Two small dials inside a robot tool's electrical module show its number, and this part lets people read them while keeping coolant mist out. It covers an opening with round ends, 38 x 16 mm, in a flat aluminium face. Measured from the opening's centre, M3 threads are at ±22 mm across and ±18 mm up. The face is 45 mm high, with the opening's centre at mid-height, and on one side the heads of other screws begin 26 mm from the centre. The part is taken off with a screwdriver whenever a number is changed, and may be knocked by passing cables. 400 are made a year.

It must be clear and survive knocks, which points to polycarbonate rather than acrylic or glass. I cut it from tinted 6.35 mm sheet with a milling cutter. The sheet's faces are already polished and stay untouched over the view.

The outline is 50.5 x 43 mm with 3.5 mm corners, inside the face's height and clear of the screw heads. Four 3.4 mm holes take the M3 screws.

Because it comes off often, the seal is an O-ring and not glue. A groove in the back, 2.1 mm wide and 1.2 mm deep, squeezes a 1.5 mm cord by a fifth. It runs round the opening at least 1.9 mm outside its edge, and inside the screw holes, so these need no seal of their own. Over the groove 5.15 mm of thickness remains, which keeps the sheet stiff between the screws. They go in dry and lightly, as threadlocker can crack polycarbonate.

The model, in FreeCAD:

```python
"""Window."""

import FreeCAD as App
import Part
from FreeCAD import Vector

M3_CLEAR = 3.4
GROOVE_W = 2.1
GROOVE_DEPTH = 1.2
SEAL_OFFSET = 3  # from the opening's ends to the middle of the seal groove; half as much again above and below it
WINDOW_W = 50.5
WINDOW_H = 43
WINDOW_T = 6.35
WINDOW_R = 3.5
WINDOW_SCREWS = [(x, y) for x in (-22, 22) for y in (-18, 18)]
OPENING_W = 38
OPENING_H = 16


def rounded_box(width, height, radius, thick):
    """A plate on z = 0, centred on the origin, with rounded corners."""
    box = Part.makeBox(width, height, thick, Vector(-width / 2, -height / 2, 0))
    corners = [e for e in box.Edges if abs(e.CenterOfMass.z - thick / 2) < 1e-6]
    return box.makeFillet(radius, corners)


def band(width, height, radius, wide, thick):
    """A closed strip, wide across, along a rounded rectangle."""
    outer = rounded_box(width + wide, height + wide, radius + wide / 2, thick)
    inner = rounded_box(width - wide, height - wide, radius - wide / 2, thick)
    return outer.cut(inner)


WINDOW_SEAL = (OPENING_W + 2 * SEAL_OFFSET, OPENING_H + 3 * SEAL_OFFSET, OPENING_H / 2 + SEAL_OFFSET)

window = rounded_box(WINDOW_W, WINDOW_H, WINDOW_R, WINDOW_T)
for x, y in WINDOW_SCREWS:
    window = window.cut(Part.makeCylinder(M3_CLEAR / 2, WINDOW_T, Vector(x, y, 0)))
window = window.cut(band(*WINDOW_SEAL, GROOVE_W, GROOVE_DEPTH))

result = window
Part.show(result)
```
